Design the body of a small air gripper with two swinging jaws. Datum: centre of the top face; X across the jaws.

- Above: an M8 x 1 shank, 13.5 mm long, with an M5 air port in its end.
- Two M4 screws pass front to back at X ±7, 4 mm down.
- Two opposed pistons with 12 mm lip seals run along X, 22.5 mm down. Air enters between them, throttled. The seals end 2.4 mm from centre at rest and 5.9 mm at full stroke.
- Jaws 5.8 mm thick swing on pressed 2.5 x 14 mm dowels at X ±8.75, 31 mm down. Their tails, up to 18 mm above the pivots, stop at X ±11 when open; their heels stop at X ±6.4 when closed.
- A 5.6 mm spring lies along X between the heels, 36.4 mm down.
- A round 4 mm switch lies across the front, 8.7 mm down; its setting must be readable.

Air is at 8 bar at most, the body at 70 °C. We make 1,500 a year and can't hone.

The body is a 25 x 15 x 40.5 mm block of 6061-T6 with its shank in one piece: sawn, turned, milled in four set-ups and hard anodised for the sliding parts.

Since honing is out, the 12 mm bore has one diameter from side to side and can be reamed straight through. It leaves 1.5 mm of wall front and back. The jaw slots are 6 mm wide, which gives the jaws 0.2 mm of play. Their floors, at 11 and 6.4 mm from centre, are the two stops, and the lower one lies 0.5 mm beyond the seal's last position, with its lead-in starting 0.1 mm beyond it. Ramps of 30° ease the seal's lips past the slot edges.

The spring runs in a 5.8 mm guide through the solid core, so it can't buckle. Dowel seats are reamed to 2.48 mm for a press fit.

Air narrows from the port to 2.5 mm, then to a 1 mm inlet. A C-slot with a 3.2 mm mouth holds the switch, beside 25 engraved ticks. The M8 shank leaves only 0.95 mm of sealing face round the port.

The part in CadQuery (millimetres):

```python
"""Body 35."""

from math import radians, tan
import cadquery as cq

EDGE = 0.3  # lead-in and edge break
SHANK_L = 13.5
PORT_D = 5  # M5 air port, ISO 261
PORT_L = 7
PORT_CORE_D = 4.2
PORT_CSK_D = 5.1  # kept small: the fitting's washer seals on the face round it
INLET_D = 1  # throttles the air, so that empty jaws land softly
DRILL_POINT = 118
BORE_LEAD = 0.4
BORE_LEAD_ANGLE = 30
RAMP = 0.25  # lead-in where a bore opens in the floor of a jaw slot
GUIDE_RAMP_D = 4
PIN_SEAT_D = 2.48  # reamed, 0.02 tight on the dowel
PIN_CSK_D = 3
SWITCH_D = 4.2  # C-slot for a round 4 mm cylinder switch
SWITCH_DEPTH = 1.7
SWITCH_MOUTH = 3.2
TICKS = 25
TICK_GROUP = 5
TICK_DEPTH = 0.25
TICK_ANGLE = 60
SPRING_PLAY = 0.2  # in its guide
THROUGH = 30  # a cut that runs right out of the piece
A_BODY_W = 25
A_BODY_T = 15
A_BODY_H = 40.5
A_CORNER_R = 5
A_BEVEL = 1.2
A_SHANK_D = 8  # M8 x 1, ISO 261
A_SHANK_CHAMFER = 0.5
A_HOLE_D = 4.3  # clearance for M4, ISO 273 fine
A_HOLE_CSK_D = 4.7
A_HOLE_PITCH = 14
A_HOLE_DOWN = 4
A_SWITCH_DOWN = 8.7
A_TICK_PITCH = 0.9
A_TICK_SHORT = 2
A_TICK_LONG = 3
A_BORE_D = 12
A_BORE_DOWN = 22.5
A_CORE_L = 10
A_AIR_D = 2.5
A_AIR_DOWN = 14
A_RAMP_D = 8
A_PIVOT_X = 8.75
A_PIVOT_DOWN = 31
A_SLOT_W = 6
A_TAIL_FLOOR = 11  # open stop, from the centre line
A_TAIL_SLOT_DOWN = 12.6
A_HUB_FLOOR = 6.4
A_SPRING_D = 5.6
A_SPRING_DOWN = 5.4  # below the pivots
A_GUIDE_D = A_SPRING_D + SPRING_PLAY
A_GUIDE_DOWN = A_PIVOT_DOWN + A_SPRING_DOWN
TICK_HALF = TICK_DEPTH * tan(radians(TICK_ANGLE / 2))


def ramp_at(floor, down, bore_d, ramp_d, way):
    """Floor and depth from the top of a ramp's centre, at a bore's lower (way 1) or upper (way -1) edge."""
    return floor, down + way * ((bore_d - ramp_d) / 2 + RAMP)


A_SEAL_RAMPS = [ramp_at(floor, A_BORE_DOWN, A_BORE_D, A_RAMP_D, way) for floor, way in ((A_HUB_FLOOR, 1), (A_TAIL_FLOOR, -1))]
A_GUIDE_RAMPS = [ramp_at(A_HUB_FLOOR, A_GUIDE_DOWN, A_GUIDE_D, GUIDE_RAMP_D, way) for way in (1, -1)]


def shank(diameter, lead):
    """The threaded shank, standing on the body's top face."""
    return cq.Workplane("XY").circle(diameter / 2).extrude(SHANK_L).faces(">Z").edges().chamfer(lead)


def air_passage():
    """Air port, core hole, passage and inlet, stepping down from the shank's end to the cylinder."""
    port, core, air, inlet = PORT_D / 2, PORT_CORE_D / 2, A_AIR_D / 2, INLET_D / 2
    slope = tan(radians(DRILL_POINT / 2))
    core_end = SHANK_L - A_CORE_L
    profile = [
        (0, SHANK_L),
        (PORT_CSK_D / 2, SHANK_L),
        (port, SHANK_L - (PORT_CSK_D - PORT_D) / 2),
        (port, SHANK_L - PORT_L),
        (core, SHANK_L - PORT_L),
        (core, core_end),
        (air, core_end - (core - air) / slope),
        (air, -A_AIR_DOWN),
        (inlet, -A_AIR_DOWN - (air - inlet) / slope),
        (inlet, -A_BORE_DOWN),
        (0, -A_BORE_DOWN),
    ]
    return cq.Workplane("XZ").polyline(profile).close().revolve(360, (0, 0, 0), (0, 1, 0))


def cylinder_bore(diameter, width, down):
    """The cross bore: one diameter from side to side, with a lead-in at each mouth."""
    r, end = diameter / 2, width / 2
    half = [(end, 0), (end, r + BORE_LEAD * tan(radians(BORE_LEAD_ANGLE))), (end - BORE_LEAD, r)]
    return (
        cq.Workplane("XY", origin=(0, 0, -down))
        .polyline(half + [(-x, y) for x, y in reversed(half)])
        .close()
        .revolve(360, (0, 0, 0), (1, 0, 0))
    )


def ramps(places, diameter, angle):
    """Cones that ease the edge where a bore opens in the floor of the right jaw slot."""
    height = diameter / 2 / tan(radians(angle))
    return cq.Workplane("XY").newObject(
        [
            cq.Solid.makeCone(diameter / 2, 0, height, cq.Vector(floor, 0, -down), cq.Vector(-1, 0, 0))
            for floor, down in places
        ]
    )


def switch_slot(width, thickness, down):
    """The C-slot across the front face."""
    return (
        cq.Workplane("YZ", origin=(0, SWITCH_DEPTH - thickness / 2, -down))
        .circle(SWITCH_D / 2)
        .extrude(width, both=True)
        .moveTo(-SWITCH_D / 2, 0)
        .rect(SWITCH_D, SWITCH_MOUTH)
        .extrude(width, both=True)
    )


def tick_list(pitch, short, long):
    """Place and length of each tick of the scale; every fifth from the middle is long."""
    return [(n * pitch, short if n % TICK_GROUP else long) for n in range(-(TICKS // 2), TICKS // 2 + 1)]


def tick(length):
    """One engraved vee, from the edge of the switch slot downward."""
    end = cq.Solid.makeCone(TICK_HALF, 0, TICK_DEPTH, cq.Vector(0, 0, -length), cq.Vector(0, 1, 0))
    return (
        cq.Workplane("XY", origin=(0, 0, EDGE))
        .polyline([(-TICK_HALF, 0), (TICK_HALF, 0), (0, TICK_DEPTH)])
        .close()
        .extrude(-length - EDGE)
        .union(end)
    )


def side_slot(floor, width, top, bottom):
    """A round-ended slot in the right narrow side, from its floor outward."""
    return (
        cq.Workplane("YZ", origin=(floor, 0, -(top + bottom) / 2))
        .slot2D(bottom - top + width, width, 90)
        .extrude(THROUGH)
    )


def slot_lead(side, width, top):
    """The lead-in along the edges of the jaw slot, in the right narrow side."""
    mouth = width + 2 * EDGE
    return (
        cq.Workplane("ZY", origin=(side, 0, -top - THROUGH))
        .slot2D(2 * THROUGH + mouth, mouth)
        .extrude(EDGE, taper=45)
    )


def face_plane(y):
    """The front (y < 0) or back face of a piece, looking outward, with Z upward in it."""
    return cq.Plane(origin=(0, y, 0), xDir=(-1 if y > 0 else 1, 0, 0), normal=(0, y, 0))


plan = (
    cq.Workplane("XY", origin=(0, 0, -A_BODY_H))
    .rect(A_BODY_W, A_BODY_T)
    .extrude(A_BODY_H)
    .edges("|Z")
    .chamfer(A_BEVEL)
)
body = (
    cq.Workplane("XY", origin=(0, 0, -A_BODY_H))
    .rect(A_BODY_W, A_BODY_T)
    .extrude(A_BODY_H)
    .edges("|Y and <Z")
    .fillet(A_CORNER_R)
    .faces(">Z")
    .edges()
    .chamfer(EDGE)
    .intersect(plan)
    .union(shank(A_SHANK_D, A_SHANK_CHAMFER))
)

# Air port, passage and cylinder
body = body.cut(air_passage()).cut(cylinder_bore(A_BORE_D, A_BODY_W, A_BORE_DOWN))

# Jaw slots up both sides, and the spring's guide through the core between them
guide = cq.Workplane("YZ", origin=(0, 0, -A_GUIDE_DOWN)).circle(A_GUIDE_D / 2).extrude(A_BODY_W / 2, both=True)
body = body.cut(guide)
jaw_cuts = [
    side_slot(A_HUB_FLOOR, A_SLOT_W, A_BORE_DOWN, A_BODY_H),
    side_slot(A_TAIL_FLOOR, A_SLOT_W, A_TAIL_SLOT_DOWN, A_BORE_DOWN),
    slot_lead(A_BODY_W / 2, A_SLOT_W, A_TAIL_SLOT_DOWN),
    ramps(A_SEAL_RAMPS, A_RAMP_D, BORE_LEAD_ANGLE),
    ramps(A_GUIDE_RAMPS, GUIDE_RAMP_D, 45),
]
for jaw_cut in jaw_cuts:
    for angle in (0, 180):
        body = body.cut(jaw_cut.rotate((0, 0, 0), (0, 0, 1), angle))

# Mounting holes and pin seats, countersunk on both faces
for y in (-A_BODY_T / 2, A_BODY_T / 2):
    face = cq.Workplane(face_plane(y))
    body = (
        body.copyWorkplane(face)
        .pushPoints([(-A_HOLE_PITCH / 2, -A_HOLE_DOWN), (A_HOLE_PITCH / 2, -A_HOLE_DOWN)])
        .cskHole(A_HOLE_D, A_HOLE_CSK_D, 90, A_BODY_T)
        .copyWorkplane(face)
        .pushPoints([(-A_PIVOT_X, -A_PIVOT_DOWN), (A_PIVOT_X, -A_PIVOT_DOWN)])
        .cskHole(PIN_SEAT_D, PIN_CSK_D, 90, A_BODY_T)
    )

# Switch slot and its scale
body = body.cut(switch_slot(A_BODY_W, A_BODY_T, A_SWITCH_DOWN))
scale = cq.Workplane("XY")
for x, length in tick_list(A_TICK_PITCH, A_TICK_SHORT, A_TICK_LONG):
    scale.add(tick(length).translate((x, -A_BODY_T / 2, -A_SWITCH_DOWN - SWITCH_MOUTH / 2)))
body = body.cut(scale)

result = body
```
